- Carries the rear bearings of two gear shafts and closes the gear room of a small gear motor, so that the gears stay together when the motor is removed.
- Datum: the face resting on the gear case, z = 0, motor axis at the origin, z towards the motor.
- Bearings 19 × 6 at (18, 0) and (-0.19, -21.28), outer rings from z = -3.5 to 2.5. Each needs a 0.5 shim behind it and 0.1 end play.
- The motor's pinion, Ø10.75, passes through at the origin during assembly.
- Gear case: bore 79.6 round the plate; support at radius 35, with M3 countersunk screws at 50° and 230° and 3 mm dowels at 130° and 310°.
- Room: gears end at z = -4.5. The motor's nose starts at z = 4.3 outside radius 36.2, and at 6.5 inside radius 34.9.
- Loads: 560 N across the first bearing, 470 N across the second, 228 N in all towards the motor.
- Must come off for repair. Grease inside. 30,000 a year.

The motor's nose leaves 4.3 mm at the rim, so the plate is a disc 4 mm thick. A bearing with its shim and play needs 6.6 mm of depth. I find that by letting two 25 mm bosses stand 3.5 mm into the gear room and raising the back by 1 mm behind them. That leaves a 1.9 mm floor under each seat.

A380, die-cast, gives bosses and pinion hole in one shot; seats and dowel holes are then bored in one set-up, because they set the gear centres. The dowels locate the plate, so its 79 mm rim stays clear of the bore.

The pinion hole is 12 mm, 0.6 mm clear all round. The dowel holes are 3.02 mm, a slip fit, and two M4 holes let a pair of screws pull the plate off.

CAD program (CadQuery, mm):

```python
"""Bearing plate."""

from math import acos, cos, degrees, radians, sin, tan
import cadquery as cq

CLEAR = {3: 3.4, 4: 4.5, 6: 6.6}
WALL, BLEND, EDGE = 3, 0.8, 0.5  # on castings: wall, fillet; radial width of the lead-in at the bearing seats
DRAFT = 2
LEAD_IN = 30


class Bearing:
    def __init__(self, bore, ring, outside, width):
        self.bore, self.ring, self.outside, self.width = bore, ring, outside, width


B698 = Bearing(8, 11.5, 19, 6)
H7 = 0.01
SHIM_T = 0.5
END_PLAY = 0.1


def polar(r, angle):
    return r * cos(radians(angle)), r * sin(radians(angle))


class Gear:
    def __init__(self, module, teeth, shift, helix, width):
        self.module, self.teeth, self.shift, self.helix, self.width = module, teeth, shift, helix, width

    pitch = property(lambda g: g.module * g.teeth / 2 / cos(radians(g.helix)))


PINION_1, WHEEL_1 = Gear(0.8, 10, 0.4, 20, 9), Gear(0.8, 40, -0.4, -20, 8)
PINION_2, WHEEL_2 = Gear(1, 16, 0.4, 0, 14), Gear(1, 40, -0.4, 0, 12)
OFFSET = 18
CENTRES_1, CENTRES_2 = PINION_1.pitch + WHEEL_1.pitch, PINION_2.pitch + WHEEL_2.pitch
OUTPUT_AT = (OFFSET, 0)
COUNTER_AT = polar(CENTRES_1, -degrees(acos((CENTRES_1**2 + OFFSET**2 - CENTRES_2**2) / (2 * CENTRES_1 * OFFSET))))
POST_R = 35
POST_ANGLES = (50, 130, 230, 310)
PLATE_SCREWS, DOWELS = [[polar(POST_R, a) for a in POST_ANGLES[k::2]] for k in (0, 1)]
REAR_SEAT_Z = 54
PLATE_Z, PLATE_D, PLATE_T, PLATE_BACK, PINION_HOLE, PLATE_SINK = 57.5, 79, 4, 5, 12, 6.72
PLATE_BOSS_Z = REAR_SEAT_Z - PLATE_Z
PLATE_SEAT = (B698.outside + H7, PLATE_BOSS_Z + B698.width + END_PLAY + SHIM_T)
DOWEL_SLIP, PULL_HOLES = 3.02, [polar(28, a) for a in POST_ANGLES[1::2]]  # it slides off its dowels by two M4 holes


def turned(*points):
    """The solid of an outline of (radius, z) points."""
    return cq.Workplane("XZ").polyline(points).close().revolve(360, (0, 0, 0), (0, 1, 0))


def bored(start, d, end, lead=EDGE):
    """The tool for a bore that has a lead-in at its mouth."""
    r = d / 2
    return turned((0, start), (r + lead, start), (r, start + lead / tan(radians(LEAD_IN))), (r, end), (0, end))


def plate_casting():
    slope = tan(radians(DRAFT))
    boss_r = B698.outside / 2 + WALL
    boss = turned(
        (0, PLATE_BOSS_Z),
        (boss_r + PLATE_BOSS_Z * slope, PLATE_BOSS_Z),
        (boss_r, 0),
        (boss_r, PLATE_T),
        (boss_r - (PLATE_BACK - PLATE_T) * tan(radians(30)), PLATE_BACK),
        (0, PLATE_BACK),
    )
    hole_r = PINION_HOLE / 2
    pinion_hole = turned(
        (0, PLATE_BOSS_Z),
        (hole_r - PLATE_BOSS_Z * slope, PLATE_BOSS_Z),
        (hole_r, 0),
        (hole_r + PLATE_BACK * slope, PLATE_BACK),
        (0, PLATE_BACK),
    )
    plate = cq.Workplane("XY").circle(PLATE_D / 2).extrude(PLATE_T, taper=DRAFT)
    for x, y in (OUTPUT_AT, COUNTER_AT):
        plate = plate.union(boss.translate((x, y, 0)))
    return (
        plate.edges("%CIRCLE")
        .filter(lambda e: abs(e.Center().z) < 0.01 and e.radius() < POST_R)
        .fillet(BLEND)
        .cut(pinion_hole)
    )


plate = plate_casting()
seat = bored(PLATE_BOSS_Z, *PLATE_SEAT)
for x, y in (OUTPUT_AT, COUNTER_AT):
    plate = plate.cut(seat.translate((x, y, 0)))

result = (
    plate.copyWorkplane(cq.Workplane("XY", origin=(0, 0, PLATE_T)))
    .pushPoints(PLATE_SCREWS)
    .cskHole(CLEAR[3], PLATE_SINK, 90)
    .pushPoints(DOWELS)
    .hole(DOWEL_SLIP)
    .pushPoints(PULL_HOLES)
    .hole(4)
)
```
